An air cylinder shuts a gripper jaw through a toggle. This lever is its middle piece and turns 83° on a fixed pin.

With the jaw shut and the fixed pin as datum (x towards the jaw, z up), the pin of the two links lies at x 67.7, z 17.8, and the cylinder's pin at x 40.7, z −44.1. All pins are 12 in diameter and run in bronze bushes, 16 outside. The cylinder's fork has a gap of 12.4. The links, and the cheeks that hold the fixed pin, stand 20.4 apart.

Shut, the lever must rest on the head of a stop screw, 13 across, whose face is at z 27 and centre at x 20. The links push with 3.3 kN, the cylinder with up to 1.9 kN, and the stop takes 5.5 kN. 600 a year.

The fork's 12.4 gap allows a 12 mm plate, and all three pins lie in one plane, so this is a flat lever. It is laser-cut from S355, its holes are reamed in one set-up, and it is blackened. Rolled 12 mm plate can be more than 0.4 over size and then would not enter the fork, so it is measured first, and any over 12.2 is ground to 12.

Three 16 mm holes take the bushes, each with 6 of metal round it. At the fixed pin and the links' pin the bushes are 20 long and stand out 4 on each side, which fills the 20.4 gap and keeps the lever central. The fixed pin carries most, about 6 kN from links, cylinder and stop together: 6,000 / (12 × 20) = 25 MPa.

The top edge is flat at z 27 from x 10 to x 40, so the screw head's whole end face bears on it. Less its chamfer and socket, that face offers about 67 mm², and 5.5 kN makes about 82 MPa. Steel takes that on every stroke. From the flat, a 20 radius leads up to the links' boss.

The part in FreeCAD (millimetres):

```python
"""Rocker, drawn shut with the fixed pin at the origin: X points towards the jaw, Y is up (z in the text), and the thickness runs along Z."""

import math
import FreeCAD as App
import Part
from FreeCAD import Vector

ADAPTER_H = 130
TABLE_T = 15
TABLE_Z = -ADAPTER_H - TABLE_T
JAW_Y = 250
JAW_Z = -240
CRANK_R = 90
ROCKER_AT = (100, -180)
ROCKER_R = 70
ROCKER_ARM = 60
ROCKER_ANGLE = 62
ROCKER_T = 12
LINK_L = 83.2
BUSH_D = 16


def polar(r, angle):
    return r * math.cos(math.radians(angle)), r * math.sin(math.radians(angle))


def offset_by(about, r, angle):
    return tuple(a + b for a, b in zip(about, polar(r, angle)))


def heading(start, finish):
    return math.degrees(math.atan2(finish[1] - start[1], finish[0] - start[0]))


def belt(wheels):
    """The face inside a belt laid anticlockwise round wheels (x, y, radius); a negative radius presses it inward."""
    normals = []
    for (x0, y0, r0), (x1, y1, r1) in zip(wheels, (*wheels[1:], wheels[0])):
        normals.append(math.degrees(math.atan2(y1 - y0, x1 - x0) - math.acos((r0 - r1) / math.hypot(x1 - x0, y1 - y0))))
    spans = []
    for k, (x, y, r) in enumerate(wheels):
        sweep = (normals[k] - normals[k - 1]) % math.copysign(360, r)
        spans.append([Vector(x, y, 0) + Vector(*polar(r, normals[k - 1] + sweep * f), 0) for f in (0, 0.5, 1)])
    return closed(spans)


def closed(spans):
    edges = []
    for span, following in zip(spans, (*spans[1:], spans[0])):
        edges.append(Part.Arc(*span).toShape())
        if (following[0] - span[-1]).Length > 1e-6:
            edges.append(Part.LineSegment(span[-1], following[0]).toShape())
    return Part.Face(Part.Wire(edges))


def crank_pin_at(opened):
    return offset_by((JAW_Y, JAW_Z), CRANK_R, 90 + opened)


def knee_angle(opened, side):
    """Where the rocker points with the jaw so far open, and the knee above (1) or below (-1) the line of the outer pins."""
    span = math.dist(ROCKER_AT, crank_pin_at(opened))
    return heading(ROCKER_AT, crank_pin_at(opened)) + side * math.degrees(math.acos((ROCKER_R ** 2 + span ** 2 - LINK_L ** 2) / (2 * ROCKER_R * span)))


KNEE_SHUT = knee_angle(0, 1)
KNEE, CLEVIS = polar(ROCKER_R, KNEE_SHUT), polar(ROCKER_ARM, KNEE_SHUT - ROCKER_ANGLE)  # on the rocker, which is drawn shut


def rocker_face():
    """Its flat top meets the head of the stop screw."""
    flat = TABLE_Z - 8 - ROCKER_AT[1]
    return belt([(0, 0, 14), (*CLEVIS, 14), (*KNEE, 14), (40, flat + 20, -20), (10, flat - 8, 8)])


piece = rocker_face().extrude(Vector(0, 0, ROCKER_T))
bushes = [Part.makeCylinder(BUSH_D / 2, ROCKER_T + 2, Vector(x, y, -1)) for x, y in [(0, 0), KNEE, CLEVIS]]

result = piece.cut(bushes)
Part.show(result)
```
